We need 300 decks a year to carry the electronics and two tail servos of a drone between two 3 mm cross frames whose facing sides are 241 mm apart, in a fuselage that leaves about 100 mm of width. Measured aft from the front frame's rear face, a signal board on glued standoffs (78 × 38 mm apart) is centred at 31 mm, an autopilot on M3 dampers (56 × 34 mm) at 89 mm, a computer on glued standoffs (62 × 36 mm) at 147 mm, and a servo mount with two M3 screws on the centre line at 198 and 228 mm. Two 3 mm keels stand on the floor below, 23.5 mm each side of centre, with 12 mm tabs at 60 and 201 mm, a 14 × 1 mm antenna passes upright at 193 mm, 41 mm to the left, and a stalled servo pushes fore or aft with 109 N, 51 mm above the deck.

A stalled servo puts 109 N × 51 mm = 5.6 N m into the deck, which would spring if it spanned the frames alone. I let the keels do the stiffening: their tabs come up through four slots and are glued, so deck, keels and floor work as one beam. The deck itself can then be 3 mm plywood, cut by laser with every hole in place.

It is 96 mm wide, clear of the skins. A 30 mm tongue at each end goes through its frame and sets height and centre. Under each of the three units I cut out a 40 × 40 mm window, which saves about 9 g in all and still leaves 28 mm of wood on each side for standoffs and dampers.

Screw holes are 3.4 mm for M3. The antenna's slot is 2.4 mm wide, so that the antenna slips in and is glued against the inner side.

CAD program (build123d, mm):

```python
"""Avionics deck. x points left and y aft from the drone's nose: the front frame's rear face is at y = 559. The deck's underside is z = 0."""

from build123d import *

BOND = 0.1  # glue line
PLY = 3
BAY_REAR_FRAME = 556
TAIL_FRAME = 800
DECK_TAB = 30
AVIONICS_WIDTH = 96
KEEL_X = 23.5
KEEL_TABS = (619, 760)
KEEL_TAB = 12
TAIL_SERVO_Y = 772
TAIL_MOUNT_SCREWS = 30
SIGNAL_BOARD_Y = 590
AUTOPILOT_Y, AUTOPILOT_HOLES = 648, (56, 34)
COMPUTER_Y = 706
ANTENNA = (14, 110, 1)
POD_ANTENNA_AT = (41, 752)


def opening(x, z0, z1, width, corner=0):
    """A rectangle centred on x, from z0 to z1 along the sketch's second axis (here y); the deck's outline is made of two."""
    with BuildSketch(mode=Mode.PRIVATE) as hole:
        with Locations((x, (z0 + z1) / 2)):
            RectangleRounded(width, z1 - z0, corner) if corner else Rectangle(width, z1 - z0)
    return hole.sketch


TAIL_MOUNT_SPOTS = [(0, TAIL_SERVO_Y + way * TAIL_MOUNT_SCREWS / 2) for way in (1, -1)]

with BuildPart() as deck:
    with BuildSketch():
        add([opening(0, BAY_REAR_FRAME + PLY, TAIL_FRAME, AVIONICS_WIDTH, 3), opening(0, BAY_REAR_FRAME, TAIL_FRAME + PLY, DECK_TAB)])
        with Locations([(0, y) for y in (SIGNAL_BOARD_Y, AUTOPILOT_Y, COMPUTER_Y)]):
            RectangleRounded(40, 40, 10, mode=Mode.SUBTRACT)
        with Locations((0, AUTOPILOT_Y)):
            with GridLocations(*AUTOPILOT_HOLES, 2, 2):
                Circle(1.7, mode=Mode.SUBTRACT)
        with Locations(TAIL_MOUNT_SPOTS):
            Circle(1.7, mode=Mode.SUBTRACT)
        with Locations([(side * KEEL_X, y) for side in (1, -1) for y in KEEL_TABS]):
            Rectangle(PLY + 2 * BOND, KEEL_TAB + 2 * BOND, mode=Mode.SUBTRACT)
        with Locations((POD_ANTENNA_AT[0] + 0.6, POD_ANTENNA_AT[1])):  # the antenna is bonded to the slot's inner side
            Rectangle(ANTENNA[2] + 2 * (0.6 + BOND), ANTENNA[0] + 4 * BOND, mode=Mode.SUBTRACT)
    extrude(amount=PLY)

result = deck.part
```
